- Seals a vacuum cup against rough cartons, film, and rolls down to 200 mm diameter.
- Datum: the sealing plane, heights upward.
- It sits on a firm polyurethane skirt. The skirt's top is a 29 degree cone, from 72.5 mm diameter at 12.0 mm to 106 mm at 2.8 mm.
- The skirt's underside rises inward at 17 degrees and is 0.9 mm up at its edge. There, 24 air channels, 1.5 mm wide and 0.8 mm deep, come out and must stay linked.
- The narrowest goods offer 130 mm, and the operator needs a few millimetres of aiming room.
- Pull: 373 N in all, at 60 kPa of vacuum.
- Dragged over pallets, 15 to 40 °C.
- Needed: 1,500 a year.

To follow rough board the rim must be soft, so this is polyurethane rubber of 30 Shore A. It is cast straight over the freshly moulded skirt and post-cured with it, which bonds the two without a fastener. The bond on the cone is about 5,370 mm², so 373 N loads it with 0.07 MPa.

Over the skirt the cover is only 1.2 mm thick, because the firm rubber beneath carries the pull. Beyond the skirt nearly 4 mm of soft rubber reaches out to 113.7 mm, and this part does the sealing. Pressed flat it grows to about 116 mm, which leaves 7 mm on each side of the narrowest goods. The edge is 2 mm high with 0.5 mm radii.

Just outside the skirt, a groove 1 mm deep runs round the underside out to 109 mm. It joins all the channels, so the vacuum acts close to the rim.

CAD program (CadQuery, mm):

```python
"""Lip. The soft compound, cast over the skirt and out to the sealing rim. Origin: the middle of its top edge."""

from math import cos, radians, tan
import cadquery as cq

BOND_Z = 13.0
LIP_D = 113.7
LIP_EDGE_H = 2.0
LIP_ANGLE = 29
LIP_UNDER_ANGLE = 17  # the lip thickens toward its root
LIP_LAND = 1.0
LIP_EDGE_R = 0.5
BOND_D = 72.5
SKIRT_D = 106.0  # the firm compound runs on under the soft one and keeps the lip from being drawn inward
COVER_T = 1.2  # of the soft compound over the skirt
RING_D = 109.0
RING_DEPTH = 1.0
RING_DRAFT = 0.4


def cone(r, z, angle, offset=0.0):
    """A straight flank through (r, z), lifted by offset square to itself: its height on the axis, and its slope."""
    slope = tan(radians(angle))
    return z + offset / cos(radians(angle)) - r * slope, slope


def height(flank, r):
    return flank[0] + flank[1] * r


def meet(a, b):
    """The corner (r, z) of two flanks."""
    r = (b[0] - a[0]) / (a[1] - b[1])
    return r, height(a, r)


LIP_OUT = cone(LIP_D / 2, LIP_EDGE_H, -LIP_ANGLE)
LIP_HEEL = (LIP_D / 2 - LIP_LAND, 0)
LIP_IN = cone(*LIP_HEEL, -LIP_UNDER_ANGLE)
SKIRT_TOP = cone(LIP_D / 2, LIP_EDGE_H, -LIP_ANGLE, -COVER_T)
RING_FLOOR = cone(*LIP_HEEL, -LIP_UNDER_ANGLE, RING_DEPTH)


def on(flank, r):
    """The point (r, z) of a flank."""
    return r, height(flank, r)


lip = (
    cq.Workplane("XZ", origin=(0, 0, -BOND_Z))
    .polyline([
        (BOND_D / 2, BOND_Z),
        meet(LIP_OUT, (BOND_Z, 0)),
        (LIP_D / 2, LIP_EDGE_H),
        (LIP_D / 2, 0),
        LIP_HEEL,
        on(LIP_IN, RING_D / 2),
        on(RING_FLOOR, RING_D / 2 - RING_DRAFT),
        on(RING_FLOOR, SKIRT_D / 2),
        on(SKIRT_TOP, SKIRT_D / 2),
        on(SKIRT_TOP, BOND_D / 2),
    ])
    .close()
    .revolve(360, (0, 0), (0, 1))
    # both edges of the rim
    .edges(cq.selectors.RadiusNthSelector(-1))
    .fillet(LIP_EDGE_R)
)

result = lip
```
